A patrol robot's bumper is a bent steel flat bar, 6.35 x 19 mm. This part joins the bar to the frame on each side and backs up its corner. Positions are from the robot's middle: x sideways, y toward the bumper, z above the ground.

- The bar's inner face lies at y 389.3. From x 190 it bends back round a radius of 89.3 about (190, 300). The bar spans z 153 to 172.
- The frame offers a flat steel plate with its top at z 154.8, reaching to x 117.7 and y 374. It has two 6.6 mm holes at x 73 and 103, y 358, reached only from below.
- A cover's lower edge hangs at z 165 above the part.
- The steered tyre sweeps a radius of 83 about (216, 252).
- Load: 600 N backward on the bar at x 244.
- The bumper must come off for service. Outdoors, wet.
- 240 a year, for left and right alike.

The load sits 141 mm outboard of the nearer bolt, so the part has to be a deep web in the plane of the push. I cut it by laser from 6.35 mm S235, which welds to the bar and leaves about 4 mm under the cover.

Its front edge follows the bar's inner face round the bend as far as x 244, so the corner is backed where it is hit. Behind the bar's straight run the web is 25 mm deep, and round the bend it narrows to 7 mm at the tip. At x 134 the load gives 600 N x 110 mm = 66 N m, and the web alone has 677 mm³: 97 MPa. A 20 mm radius leads it into the foot, which is 52 mm wide.

The two holes are tapped M6 right through, because only the bolt heads can be reached. With through threads and a flat shape, the same piece turned over serves the other side. It stays well clear of the tyre.

The part in CadQuery (millimetres):

```python
"""Bumper tab."""

import cadquery as cq

HEAVY = 6.35
CHASSIS = (270, 380, 80)  # half width, half length, corner radius
BUMPER_OUT = 12.5
BUMPER_BAR = (HEAVY, 19.05)
TAB_X, TAB_W, TAB_BOLT_Y, TAB_BOLT_PITCH, TAB_WEB = 88, 52, 358, 30, (244, -364)


def plan(half_width, half_length, r, by=0):
    return (
        cq.Workplane("XY")
        .rect(2 * (half_width - by), 2 * (half_length - by))
        .extrude(HEAVY)
        .edges("|Z")
        .fillet(r - by)
    )


TAB_BOLTS = [(side * TAB_X + dx, -TAB_BOLT_Y) for side in (-1, 1) for dx in (-TAB_BOLT_PITCH / 2, TAB_BOLT_PITCH / 2)]
TAB_TAPS = {6: TAB_BOLTS[2:]}


def make_bumper_tab():
    """Bolted to the frame's plate, it runs on behind the bar as a web into the corner.

    The bumper lies toward -y here, and z = 0 is the top of the frame's plate, 154.8 above the ground.
    """
    x0, x1, y0 = TAB_X - TAB_W / 2, TAB_X + TAB_W / 2, 12 - TAB_BOLT_Y
    tip, web, beyond = *TAB_WEB, -CHASSIS[1] - 2 * BUMPER_OUT
    tab = (
        cq.Workplane("XY")
        .polyline([(x0, beyond), (tip, beyond), (tip, web), (x1 + 20, web), (x1, y0), (x0, y0)])
        .close()
        .extrude(HEAVY)
    )
    for x, y, r in [(tip, web, 2), (x1 + 20, web, 20), (x1, y0, 4), (x0, y0, 2)]:
        tab = tab.edges(cq.selectors.NearestToPointSelector((x, y, HEAVY / 2))).fillet(r)
    tab = tab.intersect(plan(*CHASSIS, BUMPER_BAR[0] / 2 - BUMPER_OUT))
    for d, spots in TAB_TAPS.items():
        tab = tab.faces(">Z").workplane(origin=(0, 0, HEAVY)).pushPoints(spots).hole(d)
    return tab


result = make_bumper_tab()
```
